Needed: the rotating head of a side brush that flicks dirt from the skirting board under a robot vacuum. 60,000 a year, plus spares, as users replace it.
- It carries three bundles of nylon bristles, 2.6 mm thick and 51 mm long, each anchored by a staple in a hole 5 mm deep. The bristle tips must press lightly on the floor and sweep a radius of about 72 mm.
- Drive: a downward hexagon, 5.6 mm across flats, from 19.5 to 14.5 mm above the floor, with a hole for a 2.6 mm screw in its end.
- Above it, the chassis has a flat roof at 21.3 mm. The recess round the brush widens from 20 mm radius there to 32 mm at 10 mm height.
- 180 rpm; 0.12 N m if a bristle catches.
- Hair must be kept from the shaft.

The bristles must start low while the drive ends high, so three arms slope down from a hub to a radius of 27 mm, 7.2 mm above the floor. The holes point 10 degrees down. The 46 mm of free bristle would then end 7.2 - 46 x sin 10° = 0.8 mm below the floor, which gives the light pressure.

PA6 is tough enough for arms that hit chair legs, and it grips the staples. If one bundle catches, 0.12 N m at 72 mm is 1.7 N. That bends the arm's narrowest part, 3.4 mm wide, with about 10 MPa. The tips are 4.8 mm wide, to leave wall round the drilled holes.

A hexagonal socket takes the torque, and one screw through a 2 mm floor holds the head. The hub's rim, 25 mm across, rises to 0.5 mm below the roof and shields the shaft from hair.

The model, in build123d:

```python
"""Side brush."""

import math
from build123d import *

DRAFT = 0.6
CLEAR_D = 2.9
RIM_Z = 21.3
BRUSH_ARM_R = 27
BRUSH_ARM_Z = 7.2
BRUSH_DROOP = 10
BUNDLE_D = 2.5
BUNDLE_DEPTH = 5


def polar(r, angle, about=(0, 0)):
    return about[0] + r * math.cos(math.radians(angle)), about[1] + r * math.sin(math.radians(angle))


BRISTLE_FRAMES = [Rot(0, 0, a) * Pos(BRUSH_ARM_R, 0, BRUSH_ARM_Z) * Rot(0, 90 + BRUSH_DROOP, 0) * Pos(0, 0, -BUNDLE_DEPTH) for a in (0, 120, 240)]


def rect(x0, x1, y0, y1, r=0):
    with BuildSketch() as sketch:
        with Locations(((x0 + x1) / 2, (y0 + y1) / 2)):
            RectangleRounded(abs(x1 - x0), abs(y1 - y0), r) if r else Rectangle(abs(x1 - x0), abs(y1 - y0))
    return sketch.face()


def disc(d, x=0, y=0):
    return Face(Wire.make_circle(d / 2, Plane((x, y, 0))))


def poly(points, r=0):
    area = sum(a[0] * b[1] - b[0] * a[1] for a, b in zip(points, [*points[1:], points[0]]))
    face = Face(Wire.make_polygon(points if area > 0 else points[::-1]))
    return face.fillet_2d(r, face.vertices()) if r else face


def hexagon(af):
    return poly([polar(af / math.sqrt(3), a) for a in range(0, 360, 60)])


def straight(outline, z0, z1):
    return Solid.extrude(Pos(0, 0, z0) * outline.face(), (0, 0, z1 - z0))


def drafted(outline, z0, z1, angle=DRAFT):
    """An extrusion that has the outline at z0 and narrows toward z1."""
    solid = straight(outline, z0, z1)
    walls = [f for f in solid.faces() if abs(f.normal_at().Z) < 0.5]
    return solid.draft(walls, Plane((0, 0, z0), z_dir=(0, 0, z1 - z0)), angle)


def parted(outline, z0, parting, z1):
    """An extrusion with draft both ways from the parting."""
    return drafted(outline, parting, z0).fuse(drafted(outline, parting, z1))


def rod(d, z0, z1, x=0, y=0):
    return straight(disc(d, x, y), z0, z1)


def turned(points, x=0, y=0, arc=360, start=0):
    """A revolve of (r, z) points, or of such a face, about an upright axis."""
    profile = Plane.XZ * (points if isinstance(points, Face) else poly(points))
    return Solid.revolve(profile, arc, Axis.Z).rotate(Axis.Z, start).translate((x, y, 0))


def drilled(d, depth):
    """A drilled hole that rises from z = 0, with the drill's point below."""
    return turned([(0, -0.3 * d), (d / 2, 0), (d / 2, depth), (0, depth)])


def along_y(outline, y0, y1, angle=0):
    """An extrusion of an (x, z) outline, which may narrow toward y1."""
    return Plane.XZ * (drafted(outline, -y0, -y1, angle) if angle else straight(outline, -y0, -y1))


def cut(solids):
    add(solids, mode=Mode.SUBTRACT)


BRUSH_SEAT_Z = 14.5
BRUSH_RIM, BRUSH_ELBOW = (12.5, RIM_Z - 0.5), (20, BRUSH_ARM_Z + 1.2)


def side_brush_moulding():
    wrist = [BRUSH_ELBOW, (BRUSH_ARM_R, BRUSH_ARM_Z)]
    side = along_y(poly([(7, 12.9), (12, 11.9), *((r, z - 2.1) for r, z in wrist), *((r, z + 2.1) for r, z in wrist[::-1]), (BRUSH_RIM[0] + 0.3, BRUSH_RIM[1]), (7, BRUSH_RIM[1])]), -5, 5)
    plan = poly([(12.55, -1.7), (19, -1.7), (20.5, -2.4), (30, -2.4), (30, 2.4), (20.5, 2.4), (19, 1.7), (12.55, 1.7)])
    arm = side & parted(plan, 3, 8, RIM_Z).fuse(drafted(rect(6, 12.8, -1.75, 1.75), RIM_Z, 8))
    with BuildPart() as brush:
        add(turned([(0, BRUSH_SEAT_Z - 2), (7.5, BRUSH_SEAT_Z - 2), (12.3, 18.5), BRUSH_RIM, (0, BRUSH_RIM[1])], start=60))
        add([arm.rotate(Axis.Z, a) for a in (0, 120, 240)])
        cut(turned([(4.8, BRUSH_SEAT_Z), (6.8, BRUSH_SEAT_Z), (10.8, 19.2), (11, RIM_Z), (0, RIM_Z), (0, 19.4), (4.7, 19.4)], start=60))
        cut([drafted(hexagon(5.75), 19.4, BRUSH_SEAT_Z), rod(CLEAR_D, 10, 15)])
    return brush.part


with BuildPart() as brush:
    add(side_brush_moulding())
    cut([f * drilled(BUNDLE_D, BUNDLE_DEPTH + 2) for f in BRISTLE_FRAMES])

result = brush.part
```
